This block carries the bolt that ends the right-hand stroke of an air slide. Datum: the body's side face, its base, and the midpoint between two screw holes; x points outward along the stroke.
- Body: M4 threads at x = ±5, 5 mm up. Dowel holes for 3 mm pins at x = 0, 3.5 and 9 mm up, each 4.5 mm deep.
- Bolt: M8 x 25, parallel to x, 6 mm out from the body and 18 mm up. Its tip is set between x = −10 and 0. A lock nut 5 mm thick bears on the block's outer face.
- The moving stopper comes as far as x = 0.5, with its underside 13.5 mm up.
- Blow: 1,160 N along +x on the bolt. Screw friction alone can't stop the block from turning.
- Room, the bolt's own end aside: x up to 16, height up to 28 mm, 15 mm out from the body; clear of the surface under the base.
- Damp workshops; 2,000 a year.

The stopper sweeps over the block's inner half, so the shape is an L: a foot whose top is 12 mm up, and a post from x = 2.5 to 10 that rises to 24 mm. With the bolt set fully in, its end is at x = 15, so it still fills the 7.5 mm post and the whole nut.

The blow bends the post where it meets the foot: 1,160 x 6 / (12 x 7.5² / 6) = 62 MPa, and a 3 mm radius eases that corner. C45 bears this without hardening. I mill it from flat bar and nickel plate it.

Two dowels keep the block from turning. They are pressed into 2.98 mm reamed holes 3.5 and 9 mm up. Taken without friction, the upper one carries 1,160 x 14.5 / 5.5 = 3,060 N. The M4 heads sink into 4.5 mm counterbores, and the foot starts 0.5 mm above the base so that it can't lift the slide off its mounting.

The part in FreeCAD (millimetres):

```python
"""Adjuster block right."""

import math
import FreeCAD as App
import Part
from FreeCAD import Vector

TABLE_H = 29
EDGE = 0.4  # twice the chamfer on this block's edges
DRILL_POINT = 140
MOUTH = 0.2  # countersink at a hole's mouth, beyond its radius
BODY_W = 41
SHOULDER_H = 12
FOOT_L = 20
FOOT_Z = 0.5
POST_L = 7.5
POST_H = 24
POST_T = 12
POST_R = 3
FOOT_SCREW_PITCH = 10
FOOT_SCREW_Z = 5
SINK_D, SINK_DEPTH, CLEAR_D = 8, 4.5, 4.5  # for ISO 4762 M4
FOOT_DOWEL_Z = (9, 3.5)
PRESS_D = 2.98
PRESS_DEPTH = 5.5
BOLT_THREAD = 8
BOLT_Y = 26.5
BOLT_Z = TABLE_H - 11


def tan(degrees):
    return math.tan(math.radians(degrees))


def facing(point, way):
    """A place whose z axis points along way: out of a face, or up a screw toward its head."""
    return App.Placement(Vector(*point), App.Rotation(Vector(0, 0, 1), Vector(*way)))


def drilled(d, depth, point=DRILL_POINT, mouth=MOUTH):
    """A drilled hole below z = 0, with its countersink and the drill's point."""
    rim = [(d / 2 + mouth, 0), (d / 2, -mouth)] if mouth else [(d / 2, 0)]
    profile = [(0, 0), *rim, (d / 2, -depth), (0, -depth - d / 2 * tan(90 - point / 2)), (0, 0)]
    face = Part.Face(Part.makePolygon([Vector(x, 0, z) for x, z in profile]))
    return face.revolve(Vector(0, 0, 0), Vector(0, 0, 1), 360)


def block_outline(hand):
    """The adjuster block's L in x and z, about the middle of its foot; the post stands toward hand."""
    outer, inner = hand * FOOT_L / 2, hand * (FOOT_L / 2 - POST_L)
    return [(-outer, FOOT_Z), (outer, FOOT_Z), (outer, POST_H), (inner, POST_H), (inner, SHOULDER_H), (-outer, SHOULDER_H)]


def from_inner_corner(edge):
    """How far an edge's middle lies from the L's inner corner, seen along y."""
    return math.dist((edge.CenterOfMass.x, edge.CenterOfMass.z), corners[4])


corners = block_outline(1)
outline = Part.makePolygon([Vector(x, 0, z) for x, z in corners + corners[:1]])
block = Part.Face(outline).extrude(Vector(0, POST_T, 0))

along_y = [e for e in block.Edges if abs(e.CenterOfMass.y - POST_T / 2) < 0.01]
block = block.makeChamfer(EDGE / 2, [e for e in along_y if from_inner_corner(e) > 1])
along_y = [e for e in block.Edges if abs(e.CenterOfMass.y - POST_T / 2) < 0.01]
block = block.makeFillet(POST_R, [e for e in along_y if from_inner_corner(e) < 0.01])
block = block.makeChamfer(EDGE / 2, [e for e in block.Edges if e.CenterOfMass.y > POST_T - 0.01])

holes = []
for x in (-FOOT_SCREW_PITCH / 2, FOOT_SCREW_PITCH / 2):
    holes.append(Part.makeCylinder(CLEAR_D / 2, POST_T, Vector(x, 0, FOOT_SCREW_Z), Vector(0, 1, 0)))
    holes.append(Part.makeCylinder(SINK_D / 2, SINK_DEPTH, Vector(x, POST_T - SINK_DEPTH, FOOT_SCREW_Z), Vector(0, 1, 0)))

place = facing((FOOT_L / 2, BOLT_Y - BODY_W / 2, BOLT_Z), (1, 0, 0))
holes.append(drilled(BOLT_THREAD, POST_L + POST_R, 180).transformed(place.toMatrix()))

for z in FOOT_DOWEL_Z:
    place = facing((0, 0, z), (0, -1, 0))
    holes.append(drilled(PRESS_D, PRESS_DEPTH).transformed(place.toMatrix()))

for hole in holes:
    block = block.cut(hole)

result = block.removeSplitter()
Part.show(result)
```
